The nose wheel of a 4.2 kg unmanned aeroplane hangs on a leg that must spring in a hard landing and come back straight. With the datum at the front mounting bolt, on the underside of a flat pad, the pad is 20 mm wide and reaches 33 mm forward and aft; M4 bolts stand at 0 and 25 mm aft. The leg's other end carries a steering bearing on its upper front face, which slopes down and forward at 40° from a line 44 mm ahead of the datum at pad level, with two M4 screws 9 mm apart across it, 48 mm down the slope. The wheel's axle is 103 mm ahead and 100 mm below; it brings 250 N upwards on landing, or 100 N rearwards from a tuft of grass. It works outdoors, and 100 are needed yearly.

I treat the leg as a leaf spring: one strip, bent once by 40°, as wide as its 20 mm pad. The worst place is the pad's front edge, 70 mm behind the axle, where 250 N makes 17.5 N·m. A strip 4 mm thick has 53 mm³ there, so it sees 328 MPa.

That rules out 6061-T6, which yields near 275 MPa. 7075-T6 yields at about 500 and keeps a margin of one and a half. At 3 mm the stress would be 583 MPa and the leg would stay bent. The tuft alone makes about 10 N·m and does not govern.

This alloy cracks in a tight bend, so the inner radius is 24 mm, six thicknesses. The sloping part ends 54.5 mm from the bend's corner, 6.5 mm past the bearing's screws.

Outline and four 4.5 mm holes are laser-cut before the bend. The paint cures cold, because an oven would soften the temper.

CAD program (CadQuery, mm):

```python
"""Nose leg, in the aeroplane's axes: X to the left, Y aft, Z up. The brief's datum lies at (0, -62, -96)."""

import math
import cadquery as cq

SIDES = (1, -1)  # left, right
THICK_PLY = 6
M4_CLEAR = 4.5
BOW_T = 4
BOW_BEND_R = 24
NOSE_PLATE_Z = -90
NOSE_BOLTS_Y = (-62, -37)
LEG_T, LEG_BEND_R = BOW_T, BOW_BEND_R  # same sheet and bend radius as the main landing gear's spring, the bow
NOSE_LEG_WIDTH, NOSE_LEG_REAR, NOSE_LEG_KNEE, NOSE_LEG_RAKE, NOSE_LEG_LENGTH = 20, -29, -106, 40, 54.5
NOSE_LEG_Z = NOSE_PLATE_Z - THICK_PLY
BLOCK_SCREW_AT = (4.5, 48)


def sin(angle):
    return math.sin(math.radians(angle))


def cos(angle):
    return math.cos(math.radians(angle))


def tan(angle):
    return math.tan(math.radians(angle))


NOSE_LEG_FACE = cq.Plane((0, NOSE_LEG_KNEE, NOSE_LEG_Z), (1, 0, 0), (0, -sin(NOSE_LEG_RAKE), cos(NOSE_LEG_RAKE)))  # -Y runs down the leg's front
BLOCK_SCREWS = [(side * BLOCK_SCREW_AT[0], -BLOCK_SCREW_AT[1]) for side in SIDES]

outer_knee = (NOSE_LEG_KNEE, NOSE_LEG_Z)
inner_knee = (NOSE_LEG_KNEE + LEG_T * tan(NOSE_LEG_RAKE / 2), NOSE_LEG_Z - LEG_T)
outer_end = NOSE_LEG_FACE.toWorldCoords((0, -NOSE_LEG_LENGTH, 0))
inner_end = NOSE_LEG_FACE.toWorldCoords((0, -NOSE_LEG_LENGTH, -LEG_T))

leg = (
    cq.Workplane("YZ")
    .polyline([
        (NOSE_LEG_REAR, NOSE_LEG_Z),
        outer_knee,
        (outer_end.y, outer_end.z),
        (inner_end.y, inner_end.z),
        inner_knee,
        (NOSE_LEG_REAR, NOSE_LEG_Z - LEG_T),
    ])
    .close()
    .extrude(NOSE_LEG_WIDTH / 2, both=True)
    .edges(cq.selectors.NearestToPointSelector((0, *outer_knee)))
    .fillet(LEG_BEND_R + LEG_T)
    .edges(cq.selectors.NearestToPointSelector((0, *inner_knee)))
    .fillet(LEG_BEND_R)
)
bolt_holes = (
    cq.Workplane("XY", origin=(0, 0, NOSE_LEG_Z))
    .pushPoints([(0, y) for y in NOSE_BOLTS_Y])
    .circle(M4_CLEAR / 2)
    .extrude(-2 * LEG_T)
)
screw_holes = (
    cq.Workplane(NOSE_LEG_FACE)
    .pushPoints(BLOCK_SCREWS)
    .circle(M4_CLEAR / 2)
    .extrude(-2 * LEG_T)
)

result = leg.cut(bolt_holes).cut(screw_holes)
```
